In the dry electronics bay of a mobile robot, a sensor board has to sit directly above a motor driver that switches 15 A a channel, and be shielded from it. Measured from the driver's centre, four M4-threaded posts stand at ±70 by ±24 mm, with their tops 8 mm above the driver's case. The board is 130 by 50 mm and stands on four 8 mm standoffs at ±59 by ±19 mm, whose M3 studs are 5 mm long. Rows of plugs rise from the case's top, starting 33 mm either side of centre, so the support must stay between them. The load is the light board and the jolts of driving over 10 mm sills. Yearly need: 150.

A flat plate does both jobs: it spans the posts and puts an unbroken sheet between driver and board. Steel is chosen over plastic because it screens the board. It is 150 by 58 mm, which leaves 5 mm from the post holes' centres to the edges and 4 mm to each row of plugs.

The thickness is 3 mm so that the M3 standoffs can screw straight into the plate with six turns of thread, and no nuts are needed underneath. Their studs come through by 2 mm and remain 6 mm above the driver's case. The four outer holes are 4.5 mm, clear for M4 screws.

The blank is laser-cut with 4 mm corners, the M3 holes are tapped, and the plate is zinc-plated. It needs no bends.

The model, in OpenSCAD:

```openscad
// Board shelf. It also shields the sensor board from the wheel driver.

$fn = 96;

M4_CLEAR = 4.5;
SENSOR_HOLES = [59, 19];
DRIVER_HOLES = [70, 24];
SHELF = [150, 58];
SHELF_T = 3;

module corners(x, y) {
    for (i = [1, -1], j = [-1, 1])
        translate([i * x, j * y]) children();
}

module holes(d, at) {
    corners(at[0], at[1]) circle(d = d);
}

linear_extrude(SHELF_T)
    difference() {
        offset(r = 4) offset(delta = -4) square(SHELF, center = true);
        holes(M4_CLEAR, DRIVER_HOLES);
        holes(3, SENSOR_HOLES);
    }
```
